A servo motor's power socket sits in a short housing piece between the stator's frame and the rear bracket. Design that piece. Datum: its front joint face and the motor axis, y up, x to the right as seen from the rear.

- Frame in front: bore 73, in which the piece is centred and sealed. A 2.5 dowel stands 2 out of the frame at radius 37, 255°, and sets the angle.
- Rear bracket: bore 68, 5.2 deep, sealed by an O-ring of 1.5 cord.
- Power socket: enters from the top at x = 0, 4 back. Head 28.4 x 7.8, body 24.8 x 5.8; its feet stand 37.15 above the axis, and a gasket 0.8 wide round the body seals at the same height.
- Four M4 tie screws pass at (-20, 35) and quarter turns.
- Two M4 x 12 screws with washers 7 across and 0.5 thick, at (-35, 20) and (35, -20), earth it to the frame.
- An M3 screw at (27.5, 0) holds an earth lug, reached from the rear.
- Inside lies the stator's connection board, 69 across, from 2.5 to 0.9 in front of the datum. The resin over it ends 1.5 behind the datum, and 6.1 behind it round the socket's contacts. The rear bracket's hub, 41 across, comes forward to 2.2 behind the datum.
- Outline 80 square with fluted corners; joint faces at most 10 apart.
- 225 N radial passes through; 100 °C; IP65. Yearly need: 30,000.

With spigots on both sides, an inward boss and nine holes, the shape suits a die-cast A380 part. The fits, the socket's opening, the earthing screws' seats and the M3 hole are machined, with 0.5 of stock on the turned faces. The earth lug's seat on the boss stays as cast, and must be kept free of paint. The other eight holes are cored; two of them, at (20, 35) and (-20, -35), take no screw and only keep the walls even.

The joint faces are 8 apart. The socket's window is 5.9 wide, which leaves 1.05 of metal up to each joint face. A notch 28.6 wide gives the socket's feet a flat floor.

The front pilot is 3 long with 0.05 of play for the adhesive. The rear spigot is 5 long. Its O-ring groove leaves 1.15 up to the bracket's bore, which squeezes a 1.5 cord by 23%.

The earthing screws sit in pockets 7.5 across, sunk to 3 from the front face, so a 12 long screw reaches 8.5 into the frame behind its 0.5 washer. The pocket floors are cut metal, for good contact. The dowel's slot is 2.6 wide and 2.3 deep, and open inward, so it fixes the angle without fighting the pilot.

The part in build123d (millimetres):

```python
"""Terminal ring."""

import functools
from math import cos, radians, sin, tan
from build123d import *

SIZE, FLAT, FLUTE_R, EDGE_R = 80, 50, 7, 1.5
RING_L = 8
SEAM = 0.3
DRAFT, CORE_DRAFT = 1, 2
STOCK = 0.5  # cast on every turned face
LEAD_IN, NOSE_R = 0.4, 0.4  # chamfers, and inside corners that the lathe leaves
TIE_AT = (-20, 35)
TIE_HOLE = 4.5
BOND_POCKET = 7.5
BOND_SEAT = 3
SPIGOT_L, SPIGOT_PLAY = 5, 0.05  # turned H7/f7
RING_SPIGOT_D = 68
GLAND_AT = 1.5
GLAND_W = 2
GLAND_DEPTH = 1.15
STATOR_D = 73
FIRST_TOOTH = 75
DOWEL_PROUD = 2
DOWEL_AT = 37
DOWEL_NOTCH = 2.6
DOWEL_ANGLE = FIRST_TOOTH + 180
RING_PILOT_L, RING_ROOM_D, RING_ROOM_L, RING_THROAT_D, RING_STEP = 3, 71, 1.5, 62.4, 6.5
EARTH_AT, EARTH_BOSS_D, EARTH_BOSS_H = 27.5, 7, 4.8
SLOT_L = 23.2
SLOT_W = 4.2
SOCKET_WALL = 0.8
SOCKET_R = 1.5
SOCKET_L = 28.4
SOCKET_HEAD = 1.6
SOCKET_TOP = 40.2
SOCKET_SEAL_SET = 1.45
SOCKET_PLAY = 0.1
NOTCH_Y = SOCKET_TOP - SOCKET_HEAD - SOCKET_SEAL_SET
ON = (Align.CENTER, Align.CENTER, Align.MIN)


def lean(depth, angle=CORE_DRAFT):
    return depth * tan(radians(angle))


def turn(point, angle):
    """A point (x, y, ...) turned about the axis."""
    c, s = cos(radians(angle)), sin(radians(angle))
    return (point[0] * c - point[1] * s, point[0] * s + point[1] * c, *point[2:])


def around(point, count, start=0):
    return [turn(point, start + k * 360 / count) for k in range(count)]


def figure(points, plane=Plane.XY):
    """A sketch through corners (x, y), or (x, y, radius) where they are rounded."""
    area = sum(a[0] * b[1] - a[1] * b[0] for a, b in zip(points, [*points[1:], points[0]]))
    with BuildSketch(plane) as sketch:
        Polygon(*[p[:2] for p in (points if area > 0 else points[::-1])], align=None)
        for radius in sorted({p[2] for p in points if len(p) == 3}):
            corners = [Vector(p[:2]) for p in points if p[2:] == (radius,)]
            fillet([v for v in sketch.vertices() if any((Vector(v) - c).length < 1e-5 for c in corners)], radius)
    return sketch.sketch


def half_section(points):
    """A section (r, z) to revolve."""
    return figure(points, Plane.XZ)


def body_corners(inset=0):
    """The square section with its four flutes."""
    side, flat = SIZE / 2 - inset, FLAT / 2 - inset
    corner = [(side, flat, EDGE_R - inset), (flat, flat, FLUTE_R + inset), (flat, side, EDGE_R - inset)]
    return [turn(p, 90 * k) for k in range(4) for p in corner]


def round_spigot(d, face, way, inside):
    """What the lathe takes off round a spigot: its end, lead-in, O-ring groove and the joint face."""
    r, root = (d - SPIGOT_PLAY) / 2, d / 2 - GLAND_DEPTH
    points = [(inside, SPIGOT_L), (r - LEAD_IN, SPIGOT_L), (r, SPIGOT_L - LEAD_IN), (r, GLAND_AT + GLAND_W), (root, GLAND_AT + GLAND_W),
              (root, GLAND_AT), (r, GLAND_AT), (r, 0, NOSE_R), (SIZE, 0), (SIZE, SPIGOT_L + 1), (inside, SPIGOT_L + 1)]
    return half_section([(x, face + way * z, *corner) for x, z, *corner in points])


def upright(x, y, z):
    """A place on top of the motor: its z points up and its y to the front."""
    return Location(Plane((x, y, z), x_dir=(1, 0, 0), z_dir=(0, 1, 0)))


TIES = around(TIE_AT, 4)
VOIDS = around((-TIE_AT[0], TIE_AT[1]), 4)
BONDS = VOIDS[1::2]


@functools.cache
def ring_casting():
    front, rear = -RING_PILOT_L - STOCK, RING_L + SPIGOT_L + STOCK
    big, small = STATOR_D / 2 + STOCK, RING_SPIGOT_D / 2 + STOCK
    with BuildPart() as casting:
        extrude(figure(body_corners(), Plane.XY.offset(-STOCK)), RING_L + 2 * STOCK, taper=DRAFT)
        chamfer(casting.faces().sort_by(Axis.Z)[-1].edges(), SEAM + STOCK)
        Cylinder(STATOR_D / 2, SIZE, mode=Mode.SUBTRACT)
        revolve(half_section([
            (RING_ROOM_D / 2, front), (big - lean(RING_PILOT_L), front), (big, -STOCK), (big, RING_L + STOCK), (small, RING_L + STOCK),
            (small - lean(SPIGOT_L), rear), (RING_THROAT_D / 2 + lean(rear - RING_STEP), rear), (RING_THROAT_D / 2, RING_STEP),
            (RING_ROOM_D / 2 - lean(RING_ROOM_L - front), RING_ROOM_L, 1.5)]), Axis.Z)
        # boss for the earth screw
        with BuildSketch(Plane.XY.offset(RING_STEP)):
            with Locations((EARTH_AT + EARTH_BOSS_D / 2, 0)):
                SlotCenterToCenter(EARTH_BOSS_D, EARTH_BOSS_D)
        extrude(amount=-EARTH_BOSS_H, taper=CORE_DRAFT)
        with Locations(*[(x, y, -STOCK) for x, y in TIES + VOIDS]):
            Cone(TIE_HOLE / 2, TIE_HOLE / 2 + lean(RING_L + 2 * STOCK), RING_L + 2 * STOCK, align=ON, mode=Mode.SUBTRACT)
    return casting.part


def ring_pilot():
    """(r, z) of the pilot that is bonded into the frame, from its end to the joint face."""
    r = (STATOR_D - SPIGOT_PLAY) / 2
    return [(RING_ROOM_D / 2 - 1, -RING_PILOT_L), (r - LEAD_IN, -RING_PILOT_L), (r, LEAD_IN - RING_PILOT_L), (r, 0, NOSE_R)]


@functools.cache
def make_terminal_ring():
    with BuildPart() as ring:
        add(ring_casting())
        revolve(half_section([*ring_pilot(), (SIZE, 0), (SIZE, -RING_L), (RING_ROOM_D / 2 - 1, -RING_L)]), Axis.Z, mode=Mode.SUBTRACT)
        revolve(round_spigot(RING_SPIGOT_D, RING_L, 1, RING_THROAT_D / 2 - 1), Axis.Z, mode=Mode.SUBTRACT)
        # notch and window for the power socket
        with BuildSketch(upright(0, NOTCH_Y, RING_L / 2)):
            Rectangle(SOCKET_L + 2 * SOCKET_PLAY, 2 * RING_L)
        extrude(amount=RING_L, mode=Mode.SUBTRACT)
        with BuildSketch(upright(0, NOTCH_Y, RING_L / 2)):
            RectangleRounded(SLOT_L + 2 * SOCKET_WALL + SOCKET_PLAY, SLOT_W + 2 * SOCKET_WALL + SOCKET_PLAY, SOCKET_R)
        extrude(amount=-FLAT / 4, mode=Mode.SUBTRACT)
        with Locations((EARTH_AT, 0)):
            Cylinder(3 / 2, RING_L, align=ON, mode=Mode.SUBTRACT)
        # bare seats for the bonding screws, and the slot that the frame's dowel clocks the ring by
        with Locations(*[(x, y, BOND_SEAT) for x, y in BONDS]):
            Cylinder(BOND_POCKET / 2, RING_L, align=ON, mode=Mode.SUBTRACT)
        with BuildSketch(Plane.XY.offset(DOWEL_PROUD + SEAM)):
            with PolarLocations(DOWEL_AT - DOWEL_NOTCH, 1, DOWEL_ANGLE):
                SlotCenterToCenter(2 * DOWEL_NOTCH, DOWEL_NOTCH)
        extrude(amount=-RING_L, mode=Mode.SUBTRACT)
    return ring.part


result = make_terminal_ring()
```
